- Roof over a spraying drone's electronics.
- Datum: the ground under the drone's middle; y forward, z up.
- Lower neighbour: a tray with a sponge seam. In plan the seam runs through (±49, 402), (±68, 379), (±135, 347) and (±160, 320), at z = 548, 566, 554 and 554.
- Frame behind the seam, topped with sponge: a beam, top at z = 591 from y = 212 to 244, between two rails at x = ±138 to ±163. The rails' tops rise forward by 12.5°, from z = 589 at y = 182 to z = 608 at y = 269. A rubber hood on each rail's front end slants from y = 274 at z = 611 down to y = 297 at z = 556.
- M3 spacers: tops at z = 581 at (±57, 374) and (±148, 315); at z = 631 at (±110, 238).
- Battery: 238 mm wide at its cap, stands behind y = 209. Its nose reaches y = 251, with its underside at z = 628.
- The battery's socket, 46 × 28 mm, centred at y = 232, rises through the cover inside a 2 mm sponge collar.
- Two satellite antennas, 23 mm across and 42 mm long, stand at (±135, 235), tops at z = 679, with a clear view of the sky.
- Sun, chemicals, hosing; 1,000 a year.

The antennas must see through the cover, and the sun falls on it all day. ASA passes radio waves and weathers well. It is moulded with a 2.2 mm wall and drawn upward, with outer edges rounded by 5 mm.

The roof slopes down to the front, so water runs off. At the back a notch makes room for the battery, with a shelf at z = 612, 16 mm under the battery's nose. The shelf's window is 1.25 mm larger than the socket on every side, which squeezes the 2 mm collar by over a third. Two stepped stubs house the antennas.

Six wells run down to the spacers. Each has a 2.2 mm floor, so the screws clamp it straight onto the spacers and their heads lie sunk. The lower edge follows the seam, the rails and the beam with 1 mm left for the sponge, and bears on the rails' rubber hoods. Corners round stubs, wells and notch are rounded by 1.2 mm inside.

The model, in build123d:

```python
"""Nose cover."""

import math
from functools import cache
from build123d import *

CUT, COMMON = Mode.SUBTRACT, Mode.INTERSECT
BOTH = (1, -1)
FRAME_Z, RAIL_SLOPE = 520, 12.5
RAIL_H = 55
RAIL_L = 564
BEAM_Z = 566
BEAM_H = 50
BEAM_TOP, BEAM_FOOT = BEAM_Z + BEAM_H / 2, BEAM_Z - BEAM_H / 2
COVER_WALL = 2.2
COVER_ROUND = 5
ROOF_BEVEL = 0.6
NOSE_PLAN = [(49, 402), (68, 379), (135, 347), (160, 320), (160, 182)]
NOSE_SPLIT = [(49, 548), (68, 566), (135, 554), (200, 554)]
NOSE_SCREWS, NOSE_REAR_SCREW, NOSE_SPACER = [(57, 374), (148, 315)], (110, 238), 40
ANTENNA_AT, ANTENNA_STEP, ANTENNA_TOP, STUB_ROUND = (135, 235), 656, 681, 3
SOCKET_BODY = (-23, 23, 218, 246)
SOCKET_GAP = 1.25
COVE = 1.2
SHUT_OFF = 5


def level(z):
    return Plane.XY.offset(z)


def across(x):
    """Sketch plane with y and z as its axes, facing +x."""
    return Plane.YZ.offset(x)


def along(y):
    """Sketch plane with x and z as its axes, facing -y."""
    return Plane.XZ.offset(-y)


def spot(frame, *point):
    return (frame * Location(tuple(point))).position


def outline(points, plane=Plane.XY):
    """A polygon; a third number rounds that corner."""
    if sum(a[0] * b[1] - b[0] * a[1] for a, b in zip(points, points[1:] + points[:1])) < 0:
        points = points[::-1]
    face = Face(Wire.make_polygon([p[:2] for p in points]))
    for x, y, radius in (p for p in points if len(p) == 3):
        face = face.fillet_2d(radius, [min(face.vertices(), key=lambda v: math.hypot(v.X - x, v.Y - y))])
    return plane.location * face


def box(x0, x1, y0, y1, plane=Plane.XY, radius=0):
    return outline([(x, y, radius) if radius else (x, y) for x, y in ((x0, y0), (x1, y0), (x1, y1), (x0, y1))], plane)


def doubled(half):
    """An outline from its right half."""
    return half + [(-p[0], *p[1:]) for p in half[::-1] if p[0]]


def pairs(points):
    return [(way * x, y) for x, y in points for way in BOTH]


def inset(points, by):
    """The polygon with every side moved inward."""
    sense = math.copysign(1, sum(a[0] * b[1] - b[0] * a[1] for a, b in zip(points, points[1:] + points[:1])))
    moved = []
    for a, b, c in zip(points[-1:] + points[:-1], points, points[1:] + points[:1]):
        m, n = (Vector(p[1] - q[1], q[0] - p[0]).normalized() * sense for p, q in ((a, b), (b, c)))
        step = (m + n) * (by / (1 + m.dot(n)))
        moved.append((b[0] + step.X, b[1] + step.Y))
    return moved


def drafted(points, z0, z1, draft, plane=Plane.XY):
    """A prism from z0 to z1 that narrows toward z1 by the draft angle."""
    far = inset(points, abs(z1 - z0) * math.tan(math.radians(draft)))
    return Solid.make_loft([outline(points, plane.offset(z0)).outer_wire(), outline(far, plane.offset(z1)).outer_wire()], ruled=True)


def oblong(x0, x1, y0, y1):
    return [(x0, y0), (x1, y0), (x1, y1), (x0, y1)]


def rod(d, start, end, end_d=None):
    """A cylinder, or a cone, between two points."""
    run = Vector(end) - Vector(start)
    plane = Plane(Vector(start), z_dir=run)
    return Solid.make_cone(d / 2, end_d / 2, run.length, plane) if end_d else Solid.make_cylinder(d / 2, run.length, plane)


def post(d, at, z0, z1, draft=0):
    """An upright round boss or hole that narrows toward z1 by the draft angle."""
    return rod(d, (*at, z0), (*at, z1), d - 2 * abs(z1 - z0) * math.tan(math.radians(draft)) if draft else None)


def slope(a, b):
    """Three points of the crosswise facet through two places (y, z)."""
    return (0, *a), (0, *b), (10, *a)


def faceted(solid, facets, inside, wall=0, mirrored=True):
    """What is left of the solid behind each facet (three points) and its twin, less a wall."""
    for corners in facets:
        for way in BOTH if mirrored else (1,):
            a, b, c = (Vector(way * x, y, z) for x, y, z in corners)
            normal = (b - a).cross(c - a).normalized()
            normal *= math.copysign(1, normal.dot(a - Vector(inside)))
            if way > 0 or abs(normal.X) > 1e-6:
                solid = (solid - rod(3000, a - normal * wall, a + normal * 1000)).solid()
    return solid


def rounded(core, radius):
    """The core grown on all sides, which rounds its edges."""
    with BuildPart() as grown:
        add(core)
        offset(amount=radius, kind=Kind.ARC)
    return grown.part.solid()


def pebble(solid, facets, inside, wall, radius=COVER_ROUND):
    """A faceted body with rounded edges, less a wall; the solid comes smaller by the radius."""
    return rounded(faceted(solid, facets, inside, radius), radius - wall)


def inside_corners(part, least=50):
    """The edges at which two faces meet in a hollow, and turn by that angle or more."""
    normals, corners = {}, ShapeList()
    for face in part.faces():
        for edge in face.edges():
            normal = face.normal_at(edge @ 0.5)
            other = normals.setdefault(edge, normal)
            if normal.get_angle(other) >= least and normal.cross(other).dot(edge % 0.5) < 0:
                corners.append(edge)
    return corners


RAIL = Pos(0, 0, FRAME_Z) * Rot(RAIL_SLOPE, 0, 0)


def on_rail(s, n):
    """y and z of a place along and across the rail."""
    return tuple(spot(RAIL, 0, s, n))[1:]


NOSE_INSIDE = (0, 280, 540)
NOSE_SHELF = 612


def nose_body(wall):
    """The faceted roof with its hollowed ridge, front bump, battery notch and antenna stubs."""
    blank = drafted(inset(doubled(NOSE_PLAN), COVER_ROUND - 0.5), 520, 680, 0.8)
    crest = [((402, 578), (345, 622)), ((345, 622), (285, 658)), ((285, 658), (200, 662))]
    roof = pebble(blank, [((68, 379, 586), (135, 347, 582), (99, 262, 646)), ((135, 347, 580.5), (160, 320, 584), (160, 272, 616)), ((99, 262, 647), (160, 272, 623), (160, 182, 618)), slope((200, 652), (300, 652)), slope((236, 648), (182, 619))]
                  + [slope(*((y, z - 4) for y, z in line)) for line in crest[:2]], NOSE_INSIDE, wall)
    ridge = pebble(blank, [slope(*line) for line in crest] + [((47, 402, 578), (53, 330, 631), (68, 379, 585)), ((58, 330, 626), (60, 270, 660), (72, 270, 648)), slope((250, 500), (245, 660))], NOSE_INSIDE, wall)
    bump = pebble(blank, [slope((377, 598), (367, 625)), slope((367, 625), (330, 628)), ((24, 366, 625), (24, 330, 628), (32, 366, 605)), slope((325, 600), (326, 630)), slope((300, 575), (400, 575))], (0, 350, 600), wall)
    scoop = faceted(Solid.make_box(200, 100, 100, Plane((-100, 340, 560))), [slope((396, 582), (370, 592)), slope((376, 594), (368, 620)), ((31, 396, 582), (27, 372, 592), (37, 396, 600))], (0, 390, 620), -wall)
    valley = faceted(Solid.make_box(200, 100, 100, Plane((-100, 260, 600))), [slope((352, 618), (285, 655.5)), ((33, 352, 618), (42, 285, 655.5), (50, 285, 659.5))], (0, 300, 690), -wall)
    with BuildPart() as nose:
        add([roof, ridge])
        add([scoop, valley], mode=CUT)
        add(bump)
        add(drafted(inset(doubled([(126, 213), (134, 181), (134, 160)]), -wall - 0.5), 690, 500, 0.6), mode=CUT)
        add(drafted(inset(doubled([(52, 255), (106, 215), (114, 195), (114, 170)]), -wall), NOSE_SHELF - wall, 690, -12), mode=CUT)
        for at in pairs([ANTENNA_AT]):
            for d, foot, top in ((41, 605, ANTENNA_STEP), (31, ANTENNA_STEP - 6, ANTENNA_TOP)):
                stub = post(d - 2 * wall, at, foot, top - wall, 2)
                add(stub.fillet(STUB_ROUND - wall, stub.faces().sort_by(Axis.Z)[-1].edges()))
    return nose.part


def below_split(lift=0):
    """All that lies under the zigzag seam between the nose's cover and its tray."""
    return Solid.extrude(outline(doubled([(x, z + lift) for x, z in NOSE_SPLIT] + [(NOSE_SPLIT[-1][0], 400)]), along(100)), (0, 400, 0))


GASKET_T = 1


def nose_wells():
    """Where the cover's screws stand, and the tops of their spacers."""
    return [(at, BEAM_FOOT + NOSE_SPACER) for at in pairs(NOSE_SCREWS)] + [(at, BEAM_TOP + NOSE_SPACER) for at in pairs([NOSE_REAR_SCREW])]


def under_nose_cover():
    with BuildPart() as under:
        add(below_split(GASKET_T))
        extrude(outline([(150, 500), on_rail(-RAIL_L / 2 + 450, RAIL_H / 2 + GASKET_T), on_rail(RAIL_L / 2 + 5, RAIL_H / 2 + GASKET_T), (296, 556), (296, 500)], across(0)), NOSE_SPLIT[-1][0], both=True)
        add(drafted(oblong(-123, 123, 206, 250), BEAM_TOP + GASKET_T, 620, -SHUT_OFF), mode=CUT)
    return under.part


def round_socket(by, z):
    """The outline of the battery socket's body, grown on all sides."""
    x0, x1, y0, y1 = SOCKET_BODY
    return box(x0 - by, x1 + by, y0 - by, y1 + by, level(z), 3 + by)


def socket_window():
    return Solid.extrude(round_socket(SOCKET_GAP, NOSE_SHELF - COVER_WALL - 0.5), (0, 0, COVER_WALL + 1.5))


@cache
def make_nose_cover():
    outside = nose_body(0)
    with BuildPart() as wells:
        for at, z in nose_wells():
            add(post(10, at, z, z + 40, -1))
        add(nose_body(COVER_WALL / 2), mode=COMMON)
    with BuildPart() as cover:
        add(outside)
        add([nose_body(COVER_WALL), under_nose_cover()], mode=CUT)
        add(wells.part)
        corners = inside_corners(cover.part)
        at_back = corners.filter_by_position(Axis.Y, 0, 215.5).filter_by_position(Axis.Z, NOSE_SHELF - 10, ANTENNA_STEP)
        fillet([edge for edge in corners if edge in at_back or edge.is_closed or abs(edge.center().X) < 1 or abs(edge.center().Z - NOSE_SHELF) < 0.1], COVE)  # stubs, wells and the battery's notch
        chamfer(inside_corners(cover.part).sort_by(SortBy.LENGTH)[-2:], ROOF_BEVEL)  # where the notch's flanks meet the roof
        for at, z in nose_wells():
            add([post(6.4, at, z + COVER_WALL, z + 40, -1), post(3.4, at, z, z + COVER_WALL)], mode=CUT)
        add(socket_window(), mode=CUT)
    return cover.part


result = make_nose_cover()
```
